The operator steers a walk-behind machine by a tiller. Its stem, a box tube, is welded onto a horizontal steel bar called the foot. Design the pair of stiffeners for the front of that joint.

- Datum: the line where the stem's front face meets the foot's flat top.
- The stem leans 11° back from upright, so the open angle is 101°.
- Stem and foot are both 57 mm wide.
- The foot's top is free for 100 mm forward of the datum, the stem's face for 200 mm upward.
- The operator may push or pull with 500 N at grips 330 mm above the foot.
- The load reverses all day, outdoors.
- 120 a year.

A push of 500 N at 330 mm puts 165 N m on the joint. The tube can bear that; the weld at its foot, worked to and fro, is what needs relief.

Each gusset is a flat piece of 6.35 mm S235, laser-cut and welded to both members. It reaches 70 mm along the foot and about 135 mm up the stem, so the moment is shared over a length instead of one seam. Its rear edge follows the 11° lean.

The free edge is hollowed with a 45 mm radius, so the plate gets slimmer toward both tips and its stiffness fades out instead of ending abruptly. The toe keeps a 6 mm high end and the top about 6 mm of width, which leaves metal for the weld to run round.

The heel is cut off, 10 mm along each edge. A sharp corner would land on the weld between the stem's front face and the foot: over a fillet of 5 mm leg the gusset would stand about 2.5 mm off both members. Under the cut this weld passes unbroken, with about 3 mm to spare, and the gusset still seats on 60 mm of the foot and about 125 mm of the stem.

CAD program (build123d, mm):

```python
"""Tiller gusset, drawn flat: x runs forward, y up, and z through the plate. The brief's datum lies at x = -139.7, y = 761.15."""

import functools
import math
from build123d import *

T5 = 4.76
T6 = 6.35
FOOT = 57.15
FOOT_Z = 704
STEM_TUBE = (FOOT, 63.5, T5, 7)
STEM_Y = -172
STEM_LEAN = 11
S235 = "mild steel S235"
BLACK = "#141517 paint"
STEM = Pos(0, STEM_Y, FOOT_Z + FOOT) * Rot(STEM_LEAN, 0, 0)


def sin(degrees):
    return math.sin(math.radians(degrees))


def cos(degrees):
    return math.cos(math.radians(degrees))


def tan(degrees):
    return math.tan(math.radians(degrees))


def spot(frame, *point):
    """Where a point of that frame lies."""
    return tuple((frame * Pos(*point)).position)


def pierced(edges, holes, windows):
    face = Face(Wire(edges))
    face = face if face.normal_at().Z > 0 else -face
    cuts = [Face(Wire.make_circle(d / 2, Plane((x, y, 0)))) for x, y, d in holes] + list(windows)
    return face.cut(*cuts).faces()[0] if cuts else face


def chained(arcs):
    """Edges through corners that are one point each, or the three points of an arc."""
    edges = []
    for arc, following in zip(arcs, arcs[1:] + arcs[:1]):
        if len(arc) == 3:
            edges.append(Edge.make_three_point_arc(*arc))
        if (arc[-1] - following[0]).length > 1e-6:
            edges.append(Edge.make_line(arc[-1], following[0]))
    return edges


def outline(corners, holes=(), windows=()):
    """A sketch through corners (x, y) or (x, y, radius), less holes (x, y, d) and windows."""
    points, arcs = [Vector(*c[:2]) for c in corners], []
    for k, (corner, point) in enumerate(zip(corners, points)):
        if len(corner) < 3 or not corner[2]:
            arcs.append([point])
            continue
        before, after = (points[k - 1] - point).normalized(), (points[(k + 1) % len(points)] - point).normalized()
        half, radius = before.get_angle(after) / 2, corner[2]
        crown = point + (before + after).normalized() * (radius / sin(half) - radius)
        arcs.append([point + before * radius / tan(half), crown, point + after * radius / tan(half)])
    return pierced(chained(arcs), holes, windows)


PIECES = {}


def name_of(make):
    return make.__name__.removeprefix("make_").replace("_", " ").capitalize()


def listed(**facts):
    def enter(make):
        PIECES[name_of(make)] = facts if "bought" in facts else {"folder": make.__name__.removeprefix("make_"), **facts}
        return functools.cache(make)

    return enter


def made(material, finish, **more):
    return listed(material=material, finish=finish, **more)


@made(S235, BLACK)
def make_tiller_gusset():
    base, toe, cut = FOOT_Z + FOOT, -70, 10  # the weld between stem and foot passes under the cut heel
    heel, top = STEM_Y + STEM_TUBE[1] / 2 / cos(STEM_LEAN), spot(STEM, 0, STEM_TUBE[1] / 2, 130)[1:]
    with BuildPart() as part:
        extrude(outline([(heel - cut * sin(STEM_LEAN), base + cut * cos(STEM_LEAN)), (heel + cut, base), (toe, base), (toe, base + 6), (heel + 16, base + 8, 45), (top[0] + 6, top[1] + 1), top]), T6)
    return part.part


result = make_tiller_gusset()
```
